Spine of a soldering robot's travelling head: all other parts of the head hang on it. 300 a year.

- Datum: middle of its front face (x), underside of the head (z).
- Behind: the carriage's four posts with M5 threads, 84 mm apart across and 94.5 mm upright, centred on z = 61.
- In front: a top plate from z = 267 to 286 and a bottom plate from z = 0 to 19, with a ledge below this plate up to z = 7. Screw and shafts run between them and must stay parallel.
- Bumper blocks for the vertical axis at x = 4, facing each other at z = 52 and 201.
- A wire feeder hangs on the right edge, at z = 146 and 266.
- A sheet cover encloses it, 113 mm wide inside; the lid's underside is at z = 314.2.
- A cable bundle passes through, needing a 24 mm hole near z = 228.
- Also screwed on behind: the cable chain's bracket, two M4 at x = 11.3 and 25.3, z = 167.
- Also screwed on in front, with two M3 each: the vertical axis's home sensor at x = -18, z = 194 and 212; the bracket of the turning axis's sensor at x = -40.5 and -30.5, z = 58.7; a terminal block at x = -17 and 21, z = 253.
- Load: the vertical drive's 335 N, acting 18 mm in front.

Top and bottom plate must line up each time the head is assembled, so this plate does the locating with three pressed 6 mm dowels. Two serve the top plate. One sets the bottom plate sideways, while the plate's lower edge on the ledge sets the height. The screws then only clamp.

It is 9.5 mm 6061, 113 mm wide to fill the cover. The drive's force acts 23 mm from the middle of its thickness and bends it with 335 × 23 = 7.7 N m. At the weakest section, beside the cable hole, that gives about 6 MPa. The thickness is needed for the edges instead: M4 threads for ledge, lid, cover and feeder go into them, with 2.8 mm of metal on each side.

The M5 heads for the carriage are sunk 5.3 mm, so nothing stands up behind the lifting parts. Faces and holes are milled from flat bar in two set-ups, and the edge holes are drilled in a jig.

CAD program (build123d, mm):

```python
"""Back plate."""

import math
from build123d import *

T5 = 4.76
T10 = 9.53
T13 = 12.7
T19 = 19.05
THIN = 1.21
SHEET = 1.52
PITCH = {3: 0.5, 4: 0.7, 5: 0.8, 6: 1, 8: 1.25}
CLEAR = {3: 3.4, 4: 4.5, 5: 5.5, 6: 6.6, 8: 9}
COUNTERBORE = {3: 6.2, 4: 7.8, 5: 9.5, 6: 11}
TIGHT = 0.02
DOWEL_D = 6  # ISO 2338
DOWEL_PRESS = DOWEL_D - TIGHT
B6007 = (35, 62, 14)
RIGHT = (1, 0, 0)
BACK = (0, 1, 0)
FRONT = (0, -1, 0)
UP = (0, 0, 1)
DOWN = (0, 0, -1)
BOTH = (-1, 1)


def grid(xs, ys):
    return [(x, y) for x in xs for y in ys]


def corners(across, along, x=0, y=0):
    return grid((x - across / 2, x + across / 2), (y - along / 2, y + along / 2))


def shifted(points, by):
    return [(a + by[0], b + by[1]) for a, b in points]


BUMPER_H = 15
END_STOP_SCREWS = (-7.5, 7.5)
LOW_STOP = (16, T13)
SENSOR_SCREWS, SENSOR_BEAM, SENSOR_AHEAD = [(-9, -4), (9, -4)], 7, 17
FLAG_BITE = 2.5
FLAG_GAP = SENSOR_BEAM - FLAG_BITE
BEAM_Z = 535
BEAM_H = 100
BEAM_TOP = BEAM_Z + BEAM_H / 2
HEAD_X = 62
X_POSTS = corners(84, 94.5)
CHAIN_R = 38
CHAIN_X = -305
CHAIN_LINKS = (23, 5, 6)
CHAIN_PITCH = 2 * CHAIN_R * math.sin(math.pi / 2 / CHAIN_LINKS[1])
CHAIN_BEND = CHAIN_LINKS[0] * CHAIN_PITCH
CHAIN_END = CHAIN_BEND - CHAIN_LINKS[2] * CHAIN_PITCH
HEAD_Z = 474
HEAD_W = 116
HEAD_H = 319
LEDGE_Z = 7
LEDGE_SCREWS = (-30, 0, 30)
LID_SCREWS = (-35, 35)
SHAFT_AT = (-18, -54)
TOP_Z = 267
TOP_SCREWS = (-50, -22, 8)
TOP_DOWELS = (-36, 50)
BOTTOM_DOWEL = (15, 13)
HEAD_DOWELS = grid(TOP_DOWELS, [TOP_Z + T19 / 2]) + [BOTTOM_DOWEL]
Z_TRAVEL, Z_RISE, CARRIER_Z = 100, 25, 142
Z_STOPS = grid([4], (CARRIER_Z + Z_RISE - Z_TRAVEL - BUMPER_H, CARRIER_Z + Z_RISE + T19 + BUMPER_H))
Z_SENSOR = (-22, CARRIER_Z + Z_RISE + T19 + SENSOR_AHEAD)
SLEEVE_Z = T19 - B6007[2]
SLEEVE_L = 53
R_FLAG_R = 28
R_SENSOR = (SHAFT_AT[0] - R_FLAG_R - FLAG_GAP, SHAFT_AT[1], SLEEVE_Z + SLEEVE_L + THIN / 2)
R_BRACKET_SCREWS = (10, 20)
HEAD_WAY, HEAD_WAY_D, JUNCTION_AT, JUNCTION_SCREWS = (8, 228), 24, (2, 253), (-19, 19)
CLIP_Z = (24, 97)
COVER_SCREW_Z = 305
FEEDER_MOUNT_Z = (146, 266)
CHAIN_BRACKET_X, CHAIN_BRACKET_Z = CHAIN_X + CHAIN_END - HEAD_X, BEAM_TOP + 2 * CHAIN_R - HEAD_Z
CHAIN_BRACKET_SCREWS = [(-21, -20), (-7, -20)]


def block(xs, ys, zs, mode=Mode.ADD):
    with Locations((sum(xs) / 2, sum(ys) / 2, sum(zs) / 2)):
        Box(abs(xs[1] - xs[0]), abs(ys[1] - ys[0]), abs(zs[1] - zs[0]), mode=mode)


def span(width, middle=0):
    return middle - width / 2, middle + width / 2


def spots(way, level, points):
    """Places on a face that looks along `way` and lies at `level`; the points give the other two coordinates."""
    axis = [abs(v) for v in way].index(1)
    return [Plane((*p[:axis], level, *p[axis:]), x_dir=BACK if axis == 0 else RIGHT, z_dir=way).location for p in points]


def drill(places, d, depth):
    with Locations(*places):
        Cylinder(d / 2, depth, align=(Align.CENTER, Align.CENTER, Align.MAX), mode=Mode.SUBTRACT)


def countersink(places, d, mouth):
    with Locations(*places):
        Cone(d / 2, mouth / 2, (mouth - d) / 2, align=(Align.CENTER, Align.CENTER, Align.MAX), mode=Mode.SUBTRACT)


def tap(places, m, depth, blind=False):
    drill(places, m, depth)
    if blind:
        drill(places, m - PITCH[m], depth + 3 * PITCH[m])


def clearance(places, m, depth, sunk=0, flush=False):
    drill(places, CLEAR[m], depth)
    if sunk:
        drill(places, COUNTERBORE[m], sunk)
    if flush:
        countersink(places, CLEAR[m], 2.24 * m)


def sensor_holes(place):
    return [place * Pos(hole) for hole in SENSOR_SCREWS]


def stop_holes(faces):
    """The screws of two low end stops that face each other."""
    return [(x + side, y + s * LOW_STOP[1] / 2) for s, (x, y) in zip(BOTH, faces) for side in END_STOP_SCREWS]


QUARTER = Rot(0, 0, 90)
Z_SENSOR_SEAT = spots(FRONT, 0, [Z_SENSOR])[0] * QUARTER

half, top = HEAD_W / 2 - SHEET, HEAD_H - T5
with BuildPart() as plate:
    block(span(2 * half), (0, T10), (LEDGE_Z, top))
    clearance(spots(FRONT, 0, shifted(X_POSTS, (0, BEAM_Z - HEAD_Z))), 5, T10, sunk=5.3)
    clearance(spots(FRONT, 0, [(x, TOP_Z + T19 / 2) for x in TOP_SCREWS]), 5, T10)
    tap(spots(FRONT, 0, stop_holes(Z_STOPS) + shifted(CHAIN_BRACKET_SCREWS, (CHAIN_BRACKET_X, CHAIN_BRACKET_Z))), 4, T10)
    drill(spots(FRONT, 0, HEAD_DOWELS), DOWEL_PRESS, T10)
    tap(sensor_holes(Z_SENSOR_SEAT) + spots(FRONT, 0, [(R_SENSOR[0] + x, R_SENSOR[2]) for x in R_BRACKET_SCREWS]), 3, T10)
    tap(spots(FRONT, 0, shifted([(x, 0) for x in JUNCTION_SCREWS], JUNCTION_AT)), 3, T10)
    drill(spots(FRONT, 0, [HEAD_WAY]), HEAD_WAY_D, T10)
    tap(spots(DOWN, LEDGE_Z, [(x, T10 / 2) for x in LEDGE_SCREWS]) + spots(UP, top, [(x, T10 / 2) for x in LID_SCREWS]), 4, 11, blind=True)
    for s in BOTH:
        tap(spots((s, 0, 0), s * half, grid([T10 / 2], (*CLIP_Z, COVER_SCREW_Z))), 4, 9, blind=True)
    tap(spots(RIGHT, half, grid([T10 / 2], FEEDER_MOUNT_Z)), 4, 9, blind=True)

result = plate.part
```
